On a balancer's 1 mm steel rope, a stop has to set how far the tool is pulled up. It is made of two identical pieces that close on the rope from both sides, so 100,000 a year are needed. The stop meets the case's outlet, a plastic bush with a 5 mm bore that flares with a 4 mm radius to 13 mm across. It rests there under a steady 14.7 N and must not slide on the rope. The user must be able to loosen it with a screwdriver, slide it along and fix it again. Starting 5.75 mm below the stop's centre, the rope runs about 0.5 mm to one side towards a crimp. Hands touch the stop, and the air carries oil mist.

A ball meets the flared outlet the same way at any angle, so the stop is a 23 mm sphere, well over the 13 mm mouth. I mould it in PA6 and core it out to a 2 mm wall.

To make both halves from one tool, each has a seat for one M3 screw head and a hexagon pocket for one M3 nut. The screws then go in from opposite sides, 5.5 mm from the rope. I use M3 x 12 screws. From the head's seat to the nut's far face is 4.5 + 4.5 + 2.4 = 11.4 mm, so these fill the nut, and they end 12 - 4.5 = 7.5 mm from the ball's centre plane, inside the ball. M3 x 16 screws would end 16 - 4.5 = 11.5 mm from that plane, but the surface there is only 10.1 mm away, so 1.4 mm of thread would stand out where hands touch.

The grip comes from the rope groove. Its radius is 0.46 mm, and the split faces stand 0.4 mm apart when the halves are in place. The rope is therefore squeezed before the faces can meet, and the screws always have some travel left. A web between the two bosses, 4 mm wide at the outside and 3.6 mm at the rope because of its draft, backs the groove, so the clamping force doesn't have to cross the hollow.

At the lower end the groove opens to 3.2 mm, so the rope can run aside without a kink. Whether it holds on oily rope is to be tested.

The part in FreeCAD (millimetres):

```python
"""Ball half. The groove is shallower than half the rope, so the screws squeeze the rope before the halves meet.

The origin is the ball's centre. The rope runs along Y, with its lower end at -Y, and the halves close along Z.
"""

import math
import FreeCAD as App
import Part
from FreeCAD import Vector

DRAFT = 1
M3 = 3  # the screws are M3 x 12; M3 x 16 would stand out of the ball
M3_HOLE = 3.4
ROPE_D = 1
BALL_R = 11.5
BALL_SCREW_X = 5.5
COUNTERBORE = 6.5
NUT_POCKET = 5.6
BALL_WALL, BALL_SEAT, BALL_GAP, EXIT_D = 2, 4.5, 0.4, 3.2


def rise(length, angle):
    return length * math.tan(math.radians(angle))


def rectangle(length, width, z):
    x, y = length / 2, width / 2
    return Part.makePolygon([Vector(-x, -y, z), Vector(x, -y, z), Vector(x, y, z), Vector(-x, y, z), Vector(-x, -y, z)])


split_at, boss = BALL_GAP / 2, COUNTERBORE / 2 + 1.3
draft = rise(BALL_R, DRAFT)

hollow = Part.makeSphere(BALL_R - BALL_WALL)
for x in (-BALL_SCREW_X, BALL_SCREW_X):
    hollow = hollow.cut(Part.makeCone(boss, boss + draft, BALL_R, Vector(x, 0, 0)))
# web that grips the rope
web = Part.makeLoft([
    rectangle(BALL_R - 2 * draft, 2 * BALL_WALL - 2 * draft, 0),
    rectangle(BALL_R, 2 * BALL_WALL, BALL_R),
], True, True)
hollow = hollow.cut(web)

part = Part.makeSphere(BALL_R).cut(hollow)
part = part.common(Part.makeBox(4 * BALL_R, 4 * BALL_R, 2 * BALL_R, Vector(-2 * BALL_R, -2 * BALL_R, split_at)))
part = part.cut(Part.makeCylinder(ROPE_D / 2 - 0.04, 3 * BALL_R, Vector(0, -1.5 * BALL_R, 0), Vector(0, 1, 0)))
part = part.cut(Part.makeCylinder(EXIT_D / 2, 3 * BALL_WALL, Vector(0, -BALL_R - 1.5 * BALL_WALL, 0), Vector(0, 1, 0)))
for x in (-BALL_SCREW_X, BALL_SCREW_X):
    part = part.cut(Part.makeCylinder(M3_HOLE / 2, 2 * BALL_R, Vector(x, 0, -BALL_R / 2)))

nut_r = NUT_POCKET / 2 / math.cos(math.radians(30))
corners = []
for i in range(6):
    angle = math.radians(30 + 60 * i)
    corners.append(Vector(-BALL_SCREW_X + nut_r * math.cos(angle), nut_r * math.sin(angle), BALL_SEAT))
nut = Part.Face(Part.makePolygon(corners + corners[:1])).extrude(Vector(0, 0, M3))
part = part.cut(nut)

for x, z in ((BALL_SCREW_X, BALL_SEAT), (-BALL_SCREW_X, BALL_SEAT + 0.8 * M3)):
    part = part.cut(Part.makeCone(COUNTERBORE / 2, COUNTERBORE / 2 + draft, BALL_R, Vector(x, 0, z)))

result = part
Part.show(result)
```
